A UV curing unit's control panel needs a thin face sheet to carry the markings around its display, keys and lamps, and it gets wiped with isopropanol. The panel's flat face is 223 x 72 mm; from its centre, x right and y up, there are M3 pan-head screws (5.6 mm heads) at (±107, ±31), a 38 x 19 mm display block behind a 40 x 18 mm window at (-62, 13), 11 mm keys at x -76, -62, -48 and -19.5 on y -16, 3 mm lamps at (-19.5, 14) and (-19.5, 0.5), and a 19 mm push button at (84, 0) whose 24 mm bezel clamps the sheet. Keys move 0.5 mm and must not rub; 60 sheets a year.

The sheet has to carry the markings, lie flat, take wiping and leave the controls free. I use 0.25 mm polycarbonate stuck to the panel, laser-cut, since 60 a year do not pay for a cutting die. A blank sheet would miss the first of these needs, so the program lists the markings for the display, keys, lamps and button with their places. They are printed in reverse on the back of clear sheet, under the adhesive, where wiping cannot reach the ink.

The display is marked SECONDS, the three keys below it +100, +10 and +1, the fourth key N2, the lamps N2 and UV, and the button START. The letters are dark and 3 mm high, with a light blue ground printed behind them, and stay at least 2.5 mm from every opening and edge. The brief does not say what the keys and lamps do, so the timer's designer is asked to program them to these words, or to name others, before any sheet is printed.

At 218 x 68 mm it stays 2 mm or more inside the edge of the flat face. The panel screws must come out without lifting it, so each corner is clipped by 11 mm, which leaves 1.4 mm to the screw heads.

The openings follow the panel's own: 40 x 18 mm for the display, 11.6 mm for the keys, which gives them 0.3 mm all round, and 3.5 mm for the lamps. The 19.2 mm button hole disappears under the 24 mm bezel, which also holds that end down.

The part in build123d (millimetres):

```python
"""Overlay."""

from build123d import *

OVERLAY_W, OVERLAY_H, OVERLAY_T, OVERLAY_CLIP = 218, 68, 0.25, 11
DISPLAY_AT = (-62, 13)
DISPLAY_WINDOW = (40, 18, 1.2)
LAMP_X = -19.5
KEY_Y = -16
KEY_PITCH = 14
KEY_HOLE_D = 11.6
KEYS = [(DISPLAY_AT[0] + k * KEY_PITCH, KEY_Y) for k in (-1, 0, 1)] + [(LAMP_X, KEY_Y)]
LAMPS, LAMP_HOLE_D = [(LAMP_X, 14), (LAMP_X, 0.5)], 3.5
BUTTON_AT = (84, 0)
BUTTON_HOLE_D = 19.2

# Markings and their centres, seen from the front: printed in reverse on the back, so the solid doesn't show them
MARK_H = 3  # height of the capitals
MARKS = [("SECONDS", (DISPLAY_AT[0], 27)), ("START", (BUTTON_AT[0], -17)),
         *[(mark, (x, y - 10)) for mark, (x, y) in zip(("+100", "+10", "+1", "N2"), KEYS)],
         *[(mark, (x + 7.5, y)) for mark, (x, y) in zip(("N2", "UV"), LAMPS)]]


def panel_openings():
    with BuildSketch() as s:
        with Locations(DISPLAY_AT):
            RectangleRounded(*DISPLAY_WINDOW)
        for d, places in ((KEY_HOLE_D, KEYS), (LAMP_HOLE_D, LAMPS), (BUTTON_HOLE_D, [BUTTON_AT])):
            with Locations(*places):
                Circle(d / 2)
    return s.sketch


with BuildPart() as p:
    with BuildSketch() as s:
        Rectangle(OVERLAY_W, OVERLAY_H)
        chamfer(s.vertices(), OVERLAY_CLIP)
        add(panel_openings(), mode=Mode.SUBTRACT)
    extrude(amount=OVERLAY_T)

result = p.part
```
